Seven of these sheets make one 3.5 mm core of a stepper's rotor. Each rotor has two cores, so we need 2.8 million sheets a year.

Everything centres on the motor axis. The stator's bore is Ø20.00, with teeth 0.52 mm wide at 7.2° pitch; the rotor needs 50 teeth to match and a 0.04 mm gap. The shaft seat is Ø6.51. A ring magnet, Ø19 outside, Ø10 inside and 1 mm thick, lies between the cores and has to be centred. The second core must stand half a tooth, 3.6°, off the first, and the sheets within a core must line up. The holding torque is 0.1 N m, and the rotor turns at up to 1,000 rpm.

One die should serve both cores, so the sheet is made to work either way up. It has two Ø1.1 jig holes on a Ø8.8 circle, placed 1.8° off a tooth. Turned over on the same two pins, a core stands 3.6° off the other. The holes reach 4.95 mm from the axis, so the pins pass through the magnet's bore.

Four half-sheared pegs on the same circle, Ø1.1 and 0.25 mm high, lock each sheet to the next. The last ones stand in the magnet's bore and centre it within 0.05 mm a side.

The sheet is stamped from 0.5 mm M400-50A. Its teeth are 0.52 mm wide, like the stator's, and the gaps 0.5 mm deep; a tooth about as wide as the sheet is thick still blanks well. The outside is finished at Ø19.92 by grinding the assembled pack, and the Ø6.5 bore is honed for a light press.

The part in build123d (millimetres):

```python
"""Rotor lamination."""

import math
from build123d import *

SHEET = 0.5
BORE_D = 20.0
TOOTH_DEPTH, TOOTH_ROOT = 0.5, 0.5  # depth and root width of the gaps, stator and rotor
AIR_GAP = 0.04
ROTOR_D = BORE_D - 2 * AIR_GAP
ROTOR_TEETH = 50
ROTOR_TOOTH_W = 0.52
STEP = 90 / ROTOR_TEETH
CORE_BORE = 6.5
JIG_HOLE, JIG_CIRCLE = 1.1, 8.8
LOCKS, LOCK_D, LOCK_H, LOCK_ANGLE = 4, 1.1, 0.25, 45  # half-sheared pegs on the same circle lock the sheets, and the last ones centre the magnet
LOW = (Align.CENTER, Align.CENTER, Align.MIN)


def mirrored(points):
    """A closed outline from its half above the x axis."""
    return [(x, -y) for x, y in reversed(points) if y] + list(points)


def tooth_gap(r, width, way):
    """A gap between two teeth whose tips lie at radius r; way is 1 in the stator and -1 in the rotor."""
    flare = (width - TOOTH_ROOT) / 2
    return mirrored([(r + way * TOOTH_DEPTH, TOOTH_ROOT / 2), (r - way * TOOTH_DEPTH, width / 2 + flare)])[::way]


def rotor_outline(d=ROTOR_D):
    gap = math.pi * ROTOR_D / ROTOR_TEETH - ROTOR_TOOTH_W
    with BuildSketch() as outline:
        Circle(d / 2)
        with PolarLocations(0, ROTOR_TEETH, 3 * STEP):
            Polygon(*tooth_gap(ROTOR_D / 2, gap, -1), align=None, mode=Mode.SUBTRACT)
    return outline.sketch


with BuildPart() as lamination:
    extrude(rotor_outline(), SHEET)
    Hole(CORE_BORE / 2)
    with PolarLocations(JIG_CIRCLE / 2, 2):
        Hole(JIG_HOLE / 2)
    with PolarLocations(JIG_CIRCLE / 2, LOCKS, LOCK_ANGLE):
        Cylinder(LOCK_D / 2, SHEET + LOCK_H, align=LOW)
        Cylinder(LOCK_D / 2, LOCK_H, align=LOW, mode=Mode.SUBTRACT)

result = lamination.part
```
